The back beam of a C-shaped trailer frame needs its outer side wall. Pumps, electronics and guards mount on it.

Datum: beam middle, top of the back tube; y along, z up.
- Weld to the tube's side below z = 0, a flange at z = 310, corner plates ending at y = ±1,257, and end beams starting at y = ±1,340, z = 100.
- M8: y = ±120, ±660, ±1,200 at z = 299; y = -840, -760 at z = 52, 180; y = -1,030, -830 at z = 234.
- M6: y = 18, 152 at z = 103, 218; y = 208 at z = 73, 243; y = -232, -12 at z = 113, 213; y = 217, 307 at z = 38.
- M16 x 1.5 glands: y = -1,172, 1,128 at z = 258. Cable way, 25 mm: y = 262, z = 38.
- Beam bending: 8.5 kN m. Heaviest unit: 11 kg.
- Indoors; 40 a year.

Thread length sets the thickness. Everything screws straight into the web, and 8 mm gives an M8 screw one diameter of thread and an M6 screw more. That saves loose nuts in a closed beam.

Strength follows easily. The plate is 342 mm deep, and if it carried the whole 8.5 kN m alone it would see 8.5 kN m / 156,000 mm³ = 54 MPa. S355 matches the parts it is welded to.

It runs from 32 mm below the tube's top, which leaves a lap for the weld, up to the flange. At the top it is 2,680 mm long and meets the end beams. Below them it steps in to ±1,257 mm, where the corner plates end.

One laser program cuts the outline and all holes, so the units' positions need no marking out. All but the cable way are then tapped, and their mouths chamfered 0.3 mm on the outer face, where they lie open. The blank weighs about 56 kg. Its edges are broken at the bench before welding and powder coating. Both rims of the cable way are chamfered 1 mm there too: two 9 mm charging leads pass through with 2 mm to spare, and would chafe on sharp rims.

The part in CadQuery (millimetres):

```python
"""Outer web. The brief's z = 0, the top of the back tube, is z = 432 here; the inner face is x = 0 and the outer face x = 8."""

import cadquery as cq

WHEELBASE = 3040
EDGE_BREAK = 0.3
BEAM_Y1 = 180
BEAM_Z0 = 532
BEAM_Z1 = 752
BAY = WHEELBASE - 2 * BEAM_Y1
SOCKET_SCREWS = 90
WEB_Z = 400
OUTER_WEB_T = 8  # the units in the beam screw into it
TUBE_L = 2490
CORNER_PLATE_T = 12
FLANGE_T = 10
CORNER_SCREW_Y = 1150
BACK_SCREW_Z = 731
BACK_SCREWS = (120, 660, 1200)
STOP_BOX_LEAD = (-50, 22, 30)
STOP_GLAND_Z = 690
TRAILER_CHARGE_AT = (262, 470)
BOX_AT = (-122, 595)
BOX_SCREWS = [(x, y) for x in (-110, 110) for y in (-50, 50)]
GLAND_THREAD = 16
DRIVERS, DRIVER_SCREWS = ((85, 535), (85, 650)), 134
CONTACTOR_AT, CONTACTOR_SCREWS = (208, 590), 170
PACK_AT, PACK_SCREWS = (-800, 548), [(x, y) for x in (-40, 40) for y in (-64, 64)]
DIVIDER_AT = (-930, 666)
DIVIDER_SCREWS = 200


def even(*corners):
    """An outline that is the same on both sides of u = 0, from the corners of one side."""
    return [*corners, *[(-u, v) for u, v in reversed(corners)]]


def pair(apart, about=(0, 0), upright=False):
    return [(about[0] + s * apart / 2 * (not upright), about[1] + s * apart / 2 * upright) for s in (-1, 1)]


def moved(points, about):
    return [(about[0] + u, about[1] + v) for u, v in points]


def web_outline():
    step = TUBE_L / 2 + CORNER_PLATE_T
    return even((step, WEB_Z), (step, BEAM_Z0 - 60), (BAY / 2, BEAM_Z0), (BAY / 2, BEAM_Z1 - FLANGE_T))


UNIT_HOLES = [*[p for d in DRIVERS for p in pair(DRIVER_SCREWS, d)], *pair(CONTACTOR_SCREWS, CONTACTOR_AT, True), *moved(BOX_SCREWS, BOX_AT)]
PACK_HOLES = [*moved(PACK_SCREWS, PACK_AT), *pair(DIVIDER_SCREWS, DIVIDER_AT)]

web = (
    cq.Workplane("YZ")
    .polyline(web_outline())
    .close()
    .extrude(OUTER_WEB_T)
    .faces("<X or >X")
    .edges()
    .chamfer(EDGE_BREAK)
)

web = (
    web.copyWorkplane(cq.Workplane("YZ", origin=(OUTER_WEB_T, 0, 0)))
    .pushPoints([*[(s * y, BACK_SCREW_Z) for s in (-1, 1) for y in BACK_SCREWS], *PACK_HOLES])
    .hole(8)
    .pushPoints([*UNIT_HOLES, *pair(SOCKET_SCREWS, TRAILER_CHARGE_AT)])
    .hole(6)
    .pushPoints(pair(2 * CORNER_SCREW_Y, (-STOP_BOX_LEAD[1], STOP_GLAND_Z)))
    .hole(GLAND_THREAD)
    .faces(">X")
    .edges("%CIRCLE")
    .chamfer(EDGE_BREAK)  # the tapped holes lie open on the outer face
)

web = (
    web.copyWorkplane(cq.Workplane("YZ", origin=(OUTER_WEB_T, 0, 0)))
    .pushPoints([TRAILER_CHARGE_AT])
    .hole(25)
    .edges("%CIRCLE")
    .edges(cq.selectors.RadiusNthSelector(-1))
    .chamfer(1)  # on both faces: the charging leads would chafe on sharp rims
)

result = web
```
